Please design the block that holds the idler at the far end of a belt axis. Datum: the idler's axis at mid width, x toward the beam, z up.

The beam's end face is at x 37.5 and the end cover's at x −37.5; both are 70 × 75 with R3 corners, centred. Through the block to the beam go M6 screws at y ±29.5, z 32, and M5 × 80 at ±29.5, −32, whose heads must lie under the cover. 4 mm pins enter from the beam at ±30, −13. Two buffers with M4 × 10 studs stand on that face at ±22.5, 9.5. On top, four M6 on 50 × 20 hold a strip.

The idler is 30.8 wide and 44 in diameter. Its 15 mm axle is 52 long, with ends 13 across flats. Screws through the cover pull it back with 1,500 N, and it must also move 4 mm inward. Belt clamps, 25 wide, enter up to 18.5 mm at z 14 to 26. We make 300 a year.

The idler has to slide along x, and its pull goes to the cover, so the block's slot only guides the axle. I mill it from 6061-T6 bar.

A window 31 × 56 mm runs right through for idler, belt and clamp tips, and leaves 0.1 mm beside each end of the idler. From the cover's side a slot 63 mm wide and 13.2 mm high crosses it, with 0.1 mm above and below the axle's flats. It is 49 mm deep, which lets the axle go 4 mm inward. The slot stops 3.5 mm short of each side, so the outside stays closed. A 0.5 mm chamfer leads the axle in.

The lower screws get counterbores 5.5 mm deep, so the cover lies flat over their heads. The top threads break into the window after 9.5 mm, enough for M6 screws that hold only a strip.

CAD program (FreeCAD, mm):

```python
"""Idler block. The idler slides in from the cover's side, with its axle in a slot across the window."""

import FreeCAD as App
import Part
from FreeCAD import Vector

WIDTH, HEIGHT, CORNER = 70, 75, 3  # section of profile, blocks and covers; radius of its corners
BLOCK_L = 75
AXIS_Z = HEIGHT / 2  # the idler's axis above the underside, from which the z of ports, pins and buffers below is counted
LEAD_IN = 0.5
TAP_DRILL = {3: 2.5, 4: 3.3, 5: 4.2, 6: 5}
CLEAR = {3: 3.4, 4: 4.5, 5: 5.5, 6: 6.6}
UPPER_PORT = (29.5, 69.5)  # y, z of the M6 screws through cover and block
LOWER_PORT = (29.5, 5.5)  # of the M5 screws under the cover
PIN_PORT = (30, 24.5)
PIN_D = 4
PIN_HOLE = 9
WINDOW_W, WINDOW_H, WINDOW_R = 31, 56, 6.5  # the belt's room, which the tip of a belt clamp enters at the end of the travel
TOP_SCREWS = (50, 20)  # pitch along and across
HEAD_SINK_D, HEAD_SINK = 9, 5.5  # for the lower block screws
BUFFER_AT = (22.5, 47)
BUFFER_THREAD = 11.5
IDLER_BORE = 15
AXLE_FLATS = 13
AXLE_PLAY = 0.1
TAKE_UP = 4  # the axle goes so far inward, and the slack belt is laid into its clamps
AXLE_SLOT_W, AXLE_SLOT_R = 63, 6.2
AXLE_SLOT_DEEP = (BLOCK_L + IDLER_BORE) / 2 + TAKE_UP
SIDES = (-1, 1)


def grid(pitch_x, pitch_y, count_x=2, count_y=2):
    """The points of a centred pattern."""
    return [((i - (count_x - 1) / 2) * pitch_x, (j - (count_y - 1) / 2) * pitch_y) for i in range(count_x) for j in range(count_y)]


def rounded_bar(width, height, radius, length):
    """A bar along +x from the block's outer end, with its long edges rounded."""
    bar = Part.makeBox(length, width, height, Vector(-BLOCK_L / 2, -width / 2, -height / 2))
    return bar.makeFillet(radius, [e for e in bar.Edges if e.BoundBox.XLength > length / 2])


def stepped(point, way, *steps):
    """A hole from its mouth into the work, in steps of (diameter, depth); way points out of the work."""
    return [Part.makeCylinder(diameter / 2, depth, point, way * -1) for diameter, depth in steps]


def drilled_for(thread):
    """How deep a blind hole is drilled for a thread of this depth."""
    return thread + 2


def tapped(size, thread):
    return (size, thread), (TAP_DRILL[size], drilled_for(thread))


def pulley_block():
    """The block before its axle slot is cut. Origin: on the idler's axis; the beam lies toward +x."""
    block = rounded_bar(WIDTH, HEIGHT, CORNER, BLOCK_L)
    block = block.cut(rounded_bar(WINDOW_W, WINDOW_H, WINDOW_R, BLOCK_L))
    holes = []
    for x, y in grid(*TOP_SCREWS):  # strip clamp
        holes += stepped(Vector(x, y, HEIGHT / 2), Vector(0, 0, 1), (6, HEIGHT / 2))
    for (y, z), steps in ((UPPER_PORT, [(CLEAR[6], BLOCK_L)]), (LOWER_PORT, [(HEAD_SINK_D, HEAD_SINK), (CLEAR[5], BLOCK_L)])):
        for s in SIDES:
            holes += stepped(Vector(-BLOCK_L / 2, s * y, z - AXIS_Z), Vector(-1, 0, 0), *steps)
    for (y, z), steps in ((PIN_PORT, [(PIN_D, PIN_HOLE)]), (BUFFER_AT, tapped(4, BUFFER_THREAD))):
        for s in SIDES:
            holes += stepped(Vector(BLOCK_L / 2, s * y, z - AXIS_Z), Vector(1, 0, 0), *steps)
    for hole in holes:
        block = block.cut(hole)
    return block


block = pulley_block()
block = block.cut(rounded_bar(AXLE_SLOT_W, AXLE_FLATS + 2 * AXLE_PLAY, AXLE_SLOT_R, AXLE_SLOT_DEEP))
block = block.removeSplitter().Solids[0]

# lead-in around window and slot, the longest wire of the outer end after its outline
end = min(block.Faces, key=lambda f: f.CenterOfMass.x)
mouth = sorted(end.Wires, key=lambda w: w.Length)[-2]
block = block.makeChamfer(LEAD_IN, mouth.Edges)

result = block
Part.show(result)
```
